The middle shaft of a two-stage gearbox takes torque from a wheel and drives the output gear. Positions are from the front face of the front bearing.

Two 608 bearings (8 x 22 x 7 mm) sit at 0 to 7 and 49 to 56. The output gear has 61 teeth of module 0.9, profile shift -0.5, and a 17 mm face at 15 to 32. Its axis is 31.5 mm away. The driven wheel has a 9 mm bore and lies at 39 to 48 on a 3 x 3 x 8 mm key to DIN 6885. It goes on from the rear.

The output turns at 277 rpm with 14 N m, which loads the mesh with about 540 N. An overload pin lets go at 35 N m. Grease lubricated; 1,000 pieces a year.

The centre distance leaves no choice of tooth count: 2 x 31.5 / 0.9 - 61 = 9. Nine teeth would be undercut at the root, which a profile shift of +0.5 avoids, and it balances the gear's -0.5.

The root is then only 6.75 mm across, too small for a bored pinion on a shaft, so teeth and shaft are one piece. The output gear's load alone bends it at mid-face with 320 N x 20 mm, about 210 MPa. I use 16MnCr5, turned, hobbed, case-hardened and ground: hard flanks on a tough core.

On each side the shaft tapers into a 6.7 mm neck, just under the root, so the hob can run out within 7 mm without cutting the seats.

The wheel's seat is 9.02 mm, a light press, and passes over the 8 mm journal. Its key sits in a 1.8 mm deep seat. Each journal ends at a shoulder for the bearing's inner ring.

CAD program (OpenSCAD, mm):

```openscad
// Cluster shaft.

$fn = 96;
eps = 0.01;

CLUSTER_PINION = [0.9, 9, 0.5, 5.2];  // module, teeth, profile shift, tip radius
BACKLASH = 0.05;
TIGHT_608 = 0.008;
PRESS = 0.02;
B608 = [8, 12.5, 22, 7];
X_WALL = 411;
X_OUTPUT = 377;
OUTPUT_W = 17;
CLUSTER_W = 9;
CLUSTER_SEAT = 9;
PINION_NECK = 6.7;  // the hob runs out in a neck on each side of the pinion
RUN_OUT = 7;
X_WHEEL = X_WALL - 1 - CLUSTER_W;
X_CLIP = X_OUTPUT + OUTPUT_W;
X_CLUSTER = X_OUTPUT - RUN_OUT - 1 - B608[3];
CLUSTER_KEY = [3, 8, 1.8, 1.4];  // width, length, depth in the shaft, depth in the hub
X_CLUSTER_KEY = X_WHEEL + CLUSTER_W / 2;
FLANK_STEPS = 16;

function polar(r, angle) = [r * cos(angle), r * sin(angle)];

function reversed(list) = [for (i = [len(list) - 1 : -1 : 0]) list[i]];

// Revolves the half section through (diameter, z) corners.
module turned(profile) {
    rotate_extrude()
        polygon([for (p = profile) [p[0] / 2, p[1]]]);
}

// The outline of a 20 degree involute gear, with a tooth on +x.
module teeth(module_size, count, shift, tip) {
    pitch = module_size * count / 2;
    angle = 20;
    base = pitch * cos(angle);
    root = pitch + module_size * (shift - 1.25);
    thick = (module_size * (PI / 2 + 2 * shift * tan(angle)) - BACKLASH) / (2 * pitch);
    start = max(base, root);
    flank = [
        for (k = [0 : FLANK_STEPS])
            let (r = start + (tip - start) * k / FLANK_STEPS,
                 pressure = acos(min(1, base / r)))
            polar(r, (thick + tan(angle) - tan(pressure)) * 180 / PI - angle + pressure)
    ];
    half = concat([flank[0] * 0.8], flank);

    circle(root);
    for (i = [0 : count - 1])
        rotate(i * 360 / count)
            polygon(concat([for (p = half) [p[0], -p[1]]], reversed(half)));
}

module keyseat(key, shaft_d, z) {
    translate([shaft_d / 2 - key[2], 0, z])
        rotate([90, 0, 90])
            linear_extrude(key[0])
                hull()
                    for (way = [-1, 1])
                        translate([0, way * (key[1] - key[0]) / 2])
                            circle(d = key[0]);
}

CLUSTER_JOURNAL = B608[0] + TIGHT_608;
CLUSTER_L = X_WALL + B608[3] - X_CLUSTER;
PINION_FROM = X_OUTPUT - X_CLUSTER;
PINION_TO = X_CLIP - X_CLUSTER;

// From one end of the cluster shaft to the pinion: chamfer, journal, seat or shoulder, neck.
function cluster_end(end, way, pinion) =
    let (seat = CLUSTER_SEAT + PRESS, shoulder = end + way * B608[3])
    [
        [B608[0] - 1, end],
        [CLUSTER_JOURNAL, end + way / 2],
        [CLUSTER_JOURNAL, shoulder],
        [seat, shoulder],
        [seat, pinion - way * RUN_OUT],
        [PINION_NECK, pinion - way * RUN_OUT / 2],
        [PINION_NECK, pinion]
    ];

CLUSTER_FRONT = cluster_end(0, 1, PINION_FROM);
CLUSTER_REAR = cluster_end(CLUSTER_L, -1, PINION_TO);

difference() {
    union() {
        turned(concat([[0, 0]], CLUSTER_FRONT, reversed(CLUSTER_REAR), [[0, CLUSTER_L]]));
        translate([0, 0, PINION_FROM])
            linear_extrude(PINION_TO - PINION_FROM)
                teeth(CLUSTER_PINION[0], CLUSTER_PINION[1], CLUSTER_PINION[2], CLUSTER_PINION[3]);
    }
    keyseat(CLUSTER_KEY, CLUSTER_SEAT, X_CLUSTER_KEY - X_CLUSTER);
}
```
